The handwheel of a floor scrubber turns an encoder unit on top of the steering column. This piece ties the unit to the steel mast below, so that the plastic cover carries none of the driver's pull. Datum: the handwheel's axis where it meets the cover's outer face; y runs toward the driver.

- Cover: 3 mm thick, lies between unit and piece.
- Unit: a 48 mm body reaches 42 mm down through the cover. Three M5 × 16 screws, with 6 mm under their heads in the unit's flange, at (0, −34) and (±29.4, 17).
- Mast: two upright plates, 8 mm thick, inner faces at x ±61. Their top edges run from y −75 to −15, 9 mm below the datum.
- Room toward the driver: y 40.
- Load: 300 N at the rim of a 330 mm wheel.
- Dry; 500 a year.

Between the cover's inside and the mast's top edges there are 6 mm, so a flat 6 mm plate fills the gap. It is laser-cut from S235 and welded to both uprights. It stands 2 mm out beyond them on each side.

The unit's screws go into threads in the plate, as nobody can hold nuts under a closed cover. Their 16 mm length leaves 7 mm after flange and cover, enough for the full thickness.

The plate ends 26 mm behind the axis. A round 50 mm hole for the 48 mm body would leave 1 mm there, so I open it into a 50 mm slot toward the driver. Two prongs remain, 46 mm wide.

A 300 N pull upward at the rim, 165 mm from the axis, is hardest on a prong when it comes in line with that prong's screw. The unit then tips about the line through the other two screws, 17 mm beyond the axis, and the one screw takes 300 × 182 / 51 = 1,070 N. It sits 32 mm from the prong's support: 34.2 N m / 276 mm³ = 124 MPa, about half the 235 MPa at which S235 yields.

The part in CadQuery (millimetres):

```python
"""Dash plate."""

import cadquery as cq

COVER_WALL = 3
DASH_T = 6
CHEEK_X = 61
CHEEK_T = 8

window = (
    cq.Workplane("XY", origin=(0, 7.5, -10))
    .rect(50, 65)
    .extrude(10)
    .edges("|Z")
    .fillet(20)
)

plate = (
    cq.Workplane("XY", origin=(0, -27, -COVER_WALL - DASH_T))
    .rect(2 * (CHEEK_X + CHEEK_T + 2), 106)
    .extrude(DASH_T)
    .edges("|Z")
    .edges("<Y")
    .fillet(5)
    .edges("|Z")
    .edges(">Y")
    .fillet(16)
    .cut(window)
)

screws = cq.Workplane("XY").polarArray(68 / 2, -90, 360, 3).circle(5 / 2).extrude(-12)

result = plate.cut(screws)
```
